A motor's encoder rides on the shaft and needs a mount that stops it turning but lets it move about 0.26 mm along the axis. Zero is a raised land, 17 mm wide in X, across the front of the encoder's base, with four M2.5 threads at X ±6, Y ±15 mm. The motor's flat rear face is parallel to it at 4 mm, with two M3 threads at X ±27, Y 0. A 14 mm shaft passes through the centre and a lamp's leads through a 5.6 mm recess at X 0, Y -14.5. The encoder must be adjustable by 12 degrees in all, to set its zero. A 62 mm bore surrounds the mount, which works at up to about 90 °C. The year's need is 12,000.

A thin strip bends easily along the axis and is stiff in its own plane, which is just the difference wanted. The leaf is stamped from 0.25 mm stainless spring steel 301, 38 mm wide.

Its middle lies on the land. Both wings step up by 3.75 mm at 19.5 mm from the centre and lie on the motor's face, so the step plus the sheet fills the 4 mm. Between the land's edge at 8.5 mm and the step, 11 mm of each wing is free to flex in both directions. The bends have a 1.5 mm inside radius.

The M3 holes are slots 3.4 mm wide and 9.1 long across the wings: 27 x tan 6° = 2.8 mm each way gives the 12 degrees. A 17 mm hole clears the shaft and a 5.6 mm one the lamp's leads. The ends are trimmed to 61 mm to fit the bore.

CAD program (FreeCAD, mm):

```python
"""Encoder leaf. Holds the encoder against turning and lets it follow the shaft; z = 0 lies on the base's land."""

import math
import FreeCAD as App
import Part
from FreeCAD import Vector

CLEAR = {2: 2.2, 2.5: 2.9, 3: 3.4, 4: 4.5, 5: 5.5, 6: 6.6}


def polar(radius, angle):
    return radius * math.cos(math.radians(angle)), radius * math.sin(math.radians(angle))


def circle_of(pcd, count, start=0):
    return [polar(pcd / 2, start + 360 * k / count) for k in range(count)]


def slope(length, angle):
    return length * math.tan(math.radians(angle))


LEAF_SCREWS = circle_of(54, 2)
LEAF_T, LEAF_STEP, LEAF_R, LEAF_KNEE, LEAF_W, LEAF_D, LEAF_BORE = 0.25, 3.75, 1.5, 19.5, 38, 61, 17
LEAF_SLOT, LEAF_SWING = CLEAR[3], 12             # the zero is set in the slots
BASE_SCREWS = [(x, y) for x in (6, -6) for y in (15, -15)]
LAMP_AT = (0, -14.5)
LAMP_SINK = 5.6


def outline(corners, y):
    """A closed outline through corners (x, z) or (x, z, radius), at y."""
    points = [Vector(c[0], y, c[1]) for c in corners]
    ends, arcs = [], []
    for i, corner in enumerate(corners):
        p = points[i]
        if len(corner) == 2:
            ends.append((p, p))
            arcs.append(None)
            continue
        radius = corner[2]
        back = (points[i - 1] - p).normalize()
        ahead = (points[(i + 1) % len(points)] - p).normalize()
        half = back.getAngle(ahead) / 2
        reach = radius / math.tan(half)
        start, end = p + back * reach, p + ahead * reach
        middle = p + (back + ahead).normalize() * (radius / math.sin(half) - radius)
        ends.append((start, end))
        arcs.append(Part.Arc(start, middle, end).toShape())
    edges = []
    for i, arc in enumerate(arcs):
        if arc:
            edges.append(arc)
        edges.append(Part.LineSegment(ends[i][1], ends[(i + 1) % len(ends)][0]).toShape())
    return Part.Face(Part.Wire(edges))


def hole(x, y, diameter):
    return Part.makeCylinder(diameter / 2, high + 2, Vector(x, y, -1))


def slot(x, y, width, travel):
    """A slot along y; its end centres lie travel to each side of (x, y)."""
    r = width / 2
    a, b = Vector(x + r, y + travel, -1), Vector(x - r, y + travel, -1)
    c, d = Vector(x - r, y - travel, -1), Vector(x + r, y - travel, -1)
    wire = Part.Wire([
        Part.Arc(a, Vector(x, y + travel + r, -1), b).toShape(),
        Part.LineSegment(b, c).toShape(),
        Part.Arc(c, Vector(x, y - travel - r, -1), d).toShape(),
        Part.LineSegment(d, a).toShape(),
    ])
    return Part.Face(wire).extrude(Vector(0, 0, high + 2))


knee, inner, outer, high = LEAF_KNEE, LEAF_R, LEAF_R + LEAF_T, LEAF_STEP + LEAF_T
side = [(knee + LEAF_T, 0, outer), (knee + LEAF_T, LEAF_STEP, inner), (LEAF_D, LEAF_STEP), (LEAF_D, high), (knee, high, outer), (knee, LEAF_T, inner)]
leaf = outline(side + [(-c[0], *c[1:]) for c in side[::-1]], -LEAF_W / 2).extrude(Vector(0, LEAF_W, 0))
leaf = leaf.common(hole(0, 0, LEAF_D))

cuts = [hole(0, 0, LEAF_BORE)]
cuts.append(hole(*LAMP_AT, LAMP_SINK))       # for the lamp's leads
cuts += [hole(x, y, CLEAR[2.5]) for x, y in BASE_SCREWS]
cuts += [slot(x, y, LEAF_SLOT, slope(abs(x), LEAF_SWING / 2)) for x, y in LEAF_SCREWS]
leaf = leaf.cut(cuts)

result = leaf
Part.show(result)
```
